Two equal halves close the part of the robot's body that lifts and turns; design one half. That makes 600 a year.

Measure down from the underside of the top plate's lip. The lip has a 129 mm radius, and under it is a spigot, 9 mm high, with a 127.5 mm radius. At each seam a vertical bar hangs down inside, 16 mm wide, its edges touching the same 127.5 mm radius. It has M3 threads 5 mm to each side of the seam, at 16, 165.5 and 315 mm down, pointing at the axis.

Inside is a fixed cover of 122.5 mm radius. With the lift fully up, its top edge is 327 mm below the lip, and no gap may show. With the lift fully down, a fixed box lies 344 mm below the lip. The covers come off for service with the arms in place. People see and wipe this part.

The length has to lie between 327 and 344 mm. I choose 335 mm, which leaves 8 mm of overlap at the top and 9 mm over the box at the bottom.

It is a plain half cylinder of 1.5 mm 5052-H32 sheet. On the 127.5 mm spigot that brings the outside to 129 mm, flush with the lip. The inside stays 5 mm off the fixed cover, and air can be drawn in through that gap.

The sheet is cut by laser, rolled from edge to edge, brushed and anodised. The six holes are drilled in a jig after rolling, because they must point at the axis and match the bars. They are 3.4 mm for M3, three along each seam. The screws lie outside, since 1.5 mm is too thin to sink an M3 head.

Each edge stops 0.2 mm short of the middle, so the halves meet with a 0.4 mm seam. Cut edges are broken by 0.2 mm.

The part in OpenSCAD (millimetres):

```openscad
// Upper cover. It stands on its lower edge, z = 0, and its top edge, z = 335, meets the lip.
// UPPER_FOOT, UPPER_SCREW_Z and TOP_Z are heights above the underside of the robot's base, with the lift at its zero.

$fn = 360;

eps = 0.1;

CLEAR_3 = 3.4;
BURR = 0.2;
BASE_W = 250;
UPPER_R = 129;
UPPER_T = 1.5;
UPPER_FOOT = 173;
UPPER_SCREW_Z = [193, 342.5, 492];
SEAM_GAP = 0.4;
SEAM_SCREW = 5;  // the screws stand this far to each side of a seam
SEAM_ANGLE = asin(SEAM_SCREW / UPPER_R);
TOP_Z = 511;
TOP_LIP = 3;

height = TOP_Z - TOP_LIP - UPPER_FOOT;

// A tube with its four rims chamfered.
module tube(r, bore_r, length, burr) {
    rotate_extrude()
        polygon([
            [bore_r + burr, 0], [r - burr, 0],
            [r, burr], [r, length - burr],
            [r - burr, length], [bore_r + burr, length],
            [bore_r, length - burr], [bore_r, burr]
        ]);
}

// The half plane behind the seam, with the upright edges of the sheet chamfered.
module half() {
    y = SEAM_GAP / 2;
    outer = sqrt(pow(UPPER_R, 2) - pow(y, 2));
    inner = sqrt(pow(UPPER_R - UPPER_T, 2) - pow(y, 2));
    // each chamfer runs on past the skin by its own size
    clear_y = y + 2 * BURR;
    polygon([
        [-inner + BURR, clear_y], [inner - BURR, clear_y],
        [inner + BURR, y], [outer - BURR, y],
        [outer + BURR, clear_y], [BASE_W, clear_y],
        [BASE_W, BASE_W], [-BASE_W, BASE_W],
        [-BASE_W, clear_y], [-outer - BURR, clear_y],
        [-outer + BURR, y], [-inner - BURR, y]
    ]);
}

difference() {
    intersection() {
        tube(UPPER_R, UPPER_R - UPPER_T, height, BURR);
        translate([0, 0, -eps])
            linear_extrude(height + 2 * eps)
                half();
    }
    for (angle = [SEAM_ANGLE, 180 - SEAM_ANGLE], z = UPPER_SCREW_Z)
        translate([0, 0, z - UPPER_FOOT])
            rotate([0, 90, angle])
                translate([0, 0, UPPER_R - 2 * UPPER_T])
                    cylinder(d = CLEAR_3, h = 2 * UPPER_T + eps);
}
```
